This spring shuts the latch of a lifting hook. It lives on the latch's pivot, a 4 mm screw, inside a sheet channel that is 11.6 mm wide and whose back lies 5.8 mm from the screw's axis. The hook's lug, 4 mm thick and 5 mm in radius, stands in the middle of the channel.

One end must bear on the hook's neck, about 14 mm from the axis, the other on the inside of the channel's back. The latch is 44 mm long and swings 47 degrees. At its middle it should need about 3 N to start opening: firm, but easy for a thumb. It should close evenly, without twisting on the screw. Mud and rain get in. Number needed: 40,000 a year.

To close without twist, the spring pushes on both sides of the lug. It is one piece of 0.8 mm spring wire with two coils wound in opposite hands, joined by a bridge that bears on the neck. A 20 mm leg from each coil presses on the latch.

The bridge leaves 4.2 mm between the coils, just over the lug. Each coil has about 3.3 turns, so the whole is 11.2 mm wide. With the latch open the coils are wound to 3.5 turns; turn on turn, the whole is then 11.5 mm wide and still fits the channel. The coils are 6.8 mm inside, loose on the 4 mm screw so they can tighten as the latch opens, and 4.2 mm in outer radius, clear of the channel's back.

Together the coils give about 1.8 Nmm per degree. Some 40 degrees of preload makes 70 Nmm, or 3 N at the latch's middle.

The model shows the spring free, as it is bent. Bent to the shape it has with the latch shut, it would have no preload, and the latch would start to open at 0 N instead of 3 N. So each coil is wound 40 degrees less, 1187 degrees instead of 1227, and the legs stand 73 degrees from the bridge's arms instead of 33.

It is bent on a wire former and blackened. That protects little against rain, so corrosion needs a test.

The model, in CadQuery:

```python
"""Latch spring, free, as it is bent. The origin is the tip of one leg; the screw's axis runs along z through x = 20, y = 3.8."""

"""Bent wire from the origin along +x, first bending toward +y. Moves: a length, ("turn", angle) or (angle, radius, pitch)."""

import math
import cadquery as cq

LATCH_WIRE = 0.8
LATCH_LEG, LATCH_ARM, LATCH_BRIDGE, LATCH_COIL, LATCH_COIL_R, LATCH_COIL_P = 20, 13, 3, 3 * 360 + 147 - 40, 3.8, 0.82  # the shut latch winds each coil by the 40 degrees of preload
LATCH_SPRING = [LATCH_LEG, (LATCH_COIL, LATCH_COIL_R, LATCH_COIL_P), LATCH_ARM, ("turn", 90), (90, 1, 0), LATCH_BRIDGE, (90, 1, 0), LATCH_ARM, ("turn", -90), (LATCH_COIL, LATCH_COIL_R, -LATCH_COIL_P), LATCH_LEG]
moves = LATCH_SPRING
diameter = LATCH_WIRE

at, heading, toward = cq.Vector(0, 0, 0), cq.Vector(1, 0, 0), cq.Vector(0, 1, 0)
edges = []
for move in moves:
    if not isinstance(move, tuple):
        end = at + heading * move
        edges.append(cq.Edge.makeLine(at, end))
        at = end
    elif move[0] == "turn":
        turn = math.radians(move[1])
        toward = toward * math.cos(turn) + heading.cross(toward) * math.sin(turn)
    else:
        angle, radius, pitch = move
        axis, count = heading.cross(toward), math.ceil(angle / 90)
        part = angle / count
        c, s = math.cos(math.radians(part)), math.sin(math.radians(part))
        handle = 4 / 3 * math.tan(math.radians(part / 4)) * radius
        for _ in range(count):
            next_heading, next_toward = heading * c + toward * s, toward * c - heading * s
            end = at + (toward - next_toward) * radius + axis * (pitch * part / 360)
            edges.append(cq.Edge.makeBezier([at, at + heading * handle, end - next_heading * handle, end]))
            at, heading, toward = end, next_heading, next_toward

path = cq.Wire.assembleEdges(edges)
result = cq.Workplane("YZ").circle(diameter / 2).sweep(path, transition="transformed")
```
